This part spans the upper arm of a small robot, between two end pieces that are glued into it.

- The end pieces' shoulders stand 227 mm apart. They are Ø116, so the outside must stay below that.
- Each has a round spigot, Ø84.8 and 25 mm long, which needs a glue gap of 0.1 mm all round.
- A Ø4 x 8 pin locks each joint, 12.5 mm from the shoulder. Both pins lie in one line along the arm, because they set the twist between the ends. They are a press fit in the spigots.
- Seven loose leads with some slack run inside.
- Bending: 112 Nm when holding a load, 219 Nm in an emergency stop. The tool is up to 740 mm from this part's middle, so stiffness counts more than strength.
- Keep it light, since the shoulder motor lifts it. 300 a year.

Stock tube is the cheapest way to a light, stiff span, and the spigots point to the size: Ø90 with a 3 mm wall, in 6061-T6. Its own bore is 84 mm, just under the spigots, so each end can be bored true to 85.0 mm. That gives the glue its 0.1 mm and removes the stock's error in roundness. The bores are 26 mm deep, so a 25 mm spigot never meets the step.

The bored ends are the weakest place, with 2.5 mm of wall. At 219 Nm they see 219,000 / 14,600 = 15 MPa, far below what the metal bears. Holding 112 Nm, the tube bends by 112,000 x 227 / (69,000 x 777,000) = 0.47 mrad from end to end, about 0.35 mm at the tool.

The tube is cut to 227 mm. The two pin holes are reamed to 4.02 mm in one setting, so that they line up. The pins slide through the tube and hold in the spigots.

CAD program (build123d, mm):

```python
"""Upper arm tube."""

from math import hypot, radians, tan
from types import SimpleNamespace as Sizes
from build123d import *

LEAD_IN = 0.5
LARGE = Sizes(
    name="Large", head_d=116, body_d=102, ridge=73, ridge_r=24, taper=(0, 24), out=75, end=-110,
    end_ridge=68, slim=1, edge=9, cover_m=3, cover_pcd=91, cover_screw=30,
    ring_d=120, ring_w=25, lug_r=66, ring_m=5, ring_screw=20, ring_screw_r=60.5,
    neck_d=100, lip_d=110, lip_t=4, pilot_d=80, dowel_d=5, dowel_pcd=91,  # coupling under the ring
    board_d=72, board_pcd=64, way_d=56, seal_d=112, seal_w=6,
    gear_d=110, gear_t=9, gear_pcd=102, gear_m=4, gear_screw=16, gear_body=90, gear_depth=27.5, gear_out=21, gear_in=33.5,
    out_d=76, out_pcd=57, out_screw=12, in_d=46, in_pcd=40, in_m=3, gear_shaft=35, gear_bore=29, ratio=160,
    stator_d=85, stack=13, coil=5.5, gap_d=63, rotor_bore=51, slots=18, poles=20, bore_d=82, recess_d=96,
    shaft_bore=25, brake_seat=33, flats=31, brake_d=76, brake_pcd=66,
    bearing=(30, 42, 7), spring=(35, 41.6, 0.5, 2, 4), clip=(29, 1.5, 2.3),
    encoder_d=44, cavity_d=95, shield_pcd=88, slot_w=14, channel_x=60, standoff=17,
    elbow_z=74, collar=60, arm_d=90, lid=(85, 59), lid_rim=5, lid_h=22, lid_screws=(71, 21, 53.5), lid_m=3,
    hollow=(84, 98, 30),
)
SMALL = Sizes(
    name="Small", head_d=86, body_d=80, ridge=51, ridge_r=16, taper=(14, 26), out=72, end=-105,
    end_ridge=50, slim=0.5, edge=6, cover_m=2.5, cover_pcd=72, cover_screw=25,
    ring_d=90, ring_w=20, lug_r=50.5, ring_m=4, ring_screw=16, ring_screw_r=45.5,
    neck_d=74, lip_d=82, lip_t=3.5, pilot_d=60, dowel_d=4, dowel_pcd=67,  # coupling under the ring
    board_d=52, board_pcd=45, way_d=38, seal_d=82, seal_w=5,
    gear_d=80, gear_t=7, gear_pcd=74, gear_m=3, gear_screw=12, gear_body=64, gear_depth=28.5, gear_out=20, gear_in=35.5,
    out_d=54, out_pcd=40, out_screw=10, in_d=34, in_pcd=28, in_m=2.5, gear_shaft=24, gear_bore=19, ratio=120,
    stator_d=60, stack=14, coil=4, gap_d=44, rotor_bore=36, slots=12, poles=14, bore_d=58, recess_d=74,
    shaft_bore=17, brake_seat=22, flats=20.6, brake_d=56, brake_pcd=46,
    bearing=(20, 32, 7), spring=(26.4, 31.6, 0.4, 1.6, 3), clip=(19.2, 1.2, 1.75),
    encoder_d=38, cavity_d=75, shield_pcd=66, slot_w=12, channel_x=41, standoff=12,
    elbow_z=55, collar=46, arm_d=66, lid=(62, 43.5), lid_rim=4, lid_h=16, lid_screws=(52, 15.5, 39), lid_m=2.5,
    hollow=(58, 68, 20),
)
FLANK = 15
DOWEL_FIT = 0.02
GRIP_T = 3
FLANGE_T = 14
SHIELD_BACK = -56
SPIDER_POST = 25
SPIDER_Z = SHIELD_BACK - SPIDER_POST
SPIDER_BACK = SPIDER_Z - GRIP_T
UPPER_ARM = 316
ARM_WALL = 3
ARM_SPIGOT = 25
ARM_BOND = 0.2
SPIGOT_WALL = 3.5
ARM_SKIM = 1  # a tube's ends are bored this much over its drawn bore
ARM_PIN_D, ARM_PIN_L, ARM_PIN_AT = 4, 8, ARM_SPIGOT / 2  # a cross pin clocks and locks each bonded joint
UPPER_COLLAR = 29
DOWN = (Align.CENTER, Align.CENTER, Align.MAX)
for s in (LARGE, SMALL):
    s.shoulder = s.ring_w / 2 + 0.5  # from the mating plane to the body beside the ring
    s.lip_root = s.lip_t + (s.lip_d - s.neck_d) / 2 * tan(radians(FLANK))
    s.front = s.out - s.ring_w / 2 - 1
    s.seat = s.out - FLANGE_T - s.gear_out
    s.input = s.seat - s.gear_in
    s.stack_z = s.input - 2 - s.stack
    s.hub_z = s.slot_floor = s.stack_z - 2
    s.bearing_z = SHIELD_BACK + s.bearing[2]
    s.board_z = SPIDER_BACK - s.standoff
    s.cover_grip = s.cover_screw - 2 * s.cover_m
    s.reader_x = -(s.encoder_d / 2 + 7)
    s.spigot_d = s.arm_d - 2 * ARM_WALL + ARM_SKIM - ARM_BOND
    s.spigot_bore = s.arm_d - 2 * ARM_WALL - 2 * SPIGOT_WALL
UPPER_TUBE_L = UPPER_ARM - LARGE.collar - UPPER_COLLAR


def broken(points):
    """The points of a turned profile; a third number is a chamfer at that corner."""
    out = []
    for k, (r, z, *size) in enumerate(points):
        for other in (points[k - 1], points[(k + 1) % len(points)]) if size else ():
            share = size[0] / hypot(other[0] - r, other[1] - z)
            out.append((r + (other[0] - r) * share, z + (other[1] - z) * share))
        if not size:
            out.append((r, z))
    return out


def section(points, plane=Plane.XZ):
    with BuildSketch(plane) as sketch:
        with BuildLine():
            Polyline(*broken(points), close=True)
        make_face()
    return sketch.sketch


def bore(d, depth):
    Cylinder(d / 2, depth, align=DOWN, mode=Mode.SUBTRACT)


def cross_pin(s, z, angle=0):
    """Where a cross pin enters an arm tube; z points out of the tube."""
    return Rot(0, 0, angle) * Pos(s.arm_d / 2, 0, z) * Rot(0, 90, 0)


def arm_tube_profile(s, length):
    inner, outer, seat, deep = s.arm_d / 2 - ARM_WALL, s.arm_d / 2, (s.spigot_d + ARM_BOND) / 2, ARM_SPIGOT + 1
    return [(seat, 0, LEAD_IN), (outer, 0, 0.3), (outer, length, 0.3), (seat, length, LEAD_IN), (seat, length - deep), (inner, length - deep), (inner, deep), (seat, deep)]


s = LARGE
length = UPPER_TUBE_L

with BuildPart() as tube:
    revolve(section(arm_tube_profile(s, length)), Axis.Z)
    with Locations(cross_pin(s, ARM_PIN_AT), cross_pin(s, length - ARM_PIN_AT)):
        bore(ARM_PIN_D + DOWEL_FIT, ARM_PIN_L)

result = tube.part
```
